Four drives on a seabed crawler each need a watertight cover over motor, brake and encoder, at 20 m depth. The drive's nose enters it by a 103.9 mm spigot, 27 mm long, with a 3.5 mm O-ring, and pulls it up against its own flange by six M5 screws on a 114 mm circle. Behind that flange's face the contents are up to 103.6 mm across and reach 135 mm deep; a cable needs some room beyond. An underwater socket with an M25 × 1.5 stud, 9 mm long, and a G1/4 test plug must enter from the far end. The cover is pushed through a 125 mm hole in a plate when the drive is mounted. Make four this year.

A cup without a seam can leak only at its mouth and its two ports, so I turn it from solid 6061 bar and paint its outside against salt water. Bore, threads, the mouth's face and the seats of the two ports' seals are masked and stay bare: the spigot has only 0.1 mm of play in the bore, and the bare mouth joins the can to the nose, and so to the crawler's zinc anodes. That joint lies outside the O-ring, so it is put together in jointing paste, which keeps salt water off the bare faces.

The bore is 104 mm and 146 mm deep, which leaves 11 mm behind the contents for the cable. Its mouth has a 1 mm chamfer that leads in the O-ring. A collar of 124 mm at the mouth gives a 10 mm wall, enough for M5 threads 10 mm deep, and still passes the 125 mm hole. Behind the collar the outside drops to 116 mm, which leaves 6 mm of wall and less weight.

Pressure is not what decides. At 2 bar the wall carries 0.2 × 58 / 6 = 2 MPa, and the flat floor about 7 at most. The floor is 10 mm thick because the socket's 9 mm stud needs that much thread. Socket and test plug sit side by side in it, off centre.

CAD program (CadQuery, mm):

```python
"""Drive can."""

import math
import cadquery as cq

LEAD_IN = 0.5
VENT_THREAD = 13.16
LARGE_THREAD = 25  # of the large underwater connector's stud
SCREW_THREAD, SCREW_PITCH, SCREW_DEPTH = 5, 0.8, 10

CAN_D, CAN_BORE, CAN_L, CAN_FLOOR, CAN_PCD, CAN_SCREWS = 124, 104, 156, 10, 114, 6
CAN_WAIST, CAN_COLLAR = 116, 22  # turned down behind the collar that takes its screws
LEAD_R = 36.5
CAN_VENT = (0, -30)
FOOT_CHAMFER, BORE_CHAMFER, FLOOR_RADIUS = 2, 1, 2


def blind_thread(d, depth, pitch):
    """The cutter of a blind thread, down from the origin. It is drilled three pitches deeper."""
    core, deep = (d - pitch) / 2, depth + 3 * pitch
    tip = core / math.tan(math.radians(59))
    return (
        cq.Workplane("XZ")
        .polyline([(0, 0), (d / 2, 0), (d / 2, -depth), (core, -depth), (core, -deep), (0, -deep - tip)])
        .close()
        .revolve(360, (0, 0, 0), (0, 1, 0))
        .val()
    )


# The turned piece
piece = (
    cq.Workplane("XZ")
    .moveTo(0, -CAN_L)
    .lineTo(CAN_WAIST / 2 - FOOT_CHAMFER, -CAN_L)
    .lineTo(CAN_WAIST / 2, -CAN_L + FOOT_CHAMFER)
    .lineTo(CAN_WAIST / 2, -CAN_COLLAR - (CAN_D - CAN_WAIST) / 2)
    .lineTo(CAN_D / 2, -CAN_COLLAR)
    .lineTo(CAN_D / 2, -LEAD_IN)
    .lineTo(CAN_D / 2 - LEAD_IN, 0)
    .lineTo(CAN_BORE / 2 + BORE_CHAMFER, 0)
    .lineTo(CAN_BORE / 2, -BORE_CHAMFER)
    .lineTo(CAN_BORE / 2, CAN_FLOOR - CAN_L + FLOOR_RADIUS)
    .tangentArcPoint((CAN_BORE / 2 - FLOOR_RADIUS, CAN_FLOOR - CAN_L), relative=False)
    .lineTo(0, CAN_FLOOR - CAN_L)
    .close()
    .revolve(360, (0, 0, 0), (0, 1, 0))
)

# Threads for the screws in the collar
screw = blind_thread(SCREW_THREAD, SCREW_DEPTH, SCREW_PITCH)
screws = (
    cq.Workplane("XY")
    .polarArray(CAN_PCD / 2, 30, 360, CAN_SCREWS)
    .eachpoint(lambda loc: screw.moved(loc))
)
piece = piece.cut(screws)

# Threads through the floor, for the connector and the vent
floor_holes = (
    cq.Workplane("XY", origin=(0, 0, -CAN_L))
    .moveTo(LEAD_R, 0)
    .circle(LARGE_THREAD / 2)
    .moveTo(*CAN_VENT)
    .circle(VENT_THREAD / 2)
    .extrude(CAN_FLOOR)
)

result = piece.cut(floor_holes)
```
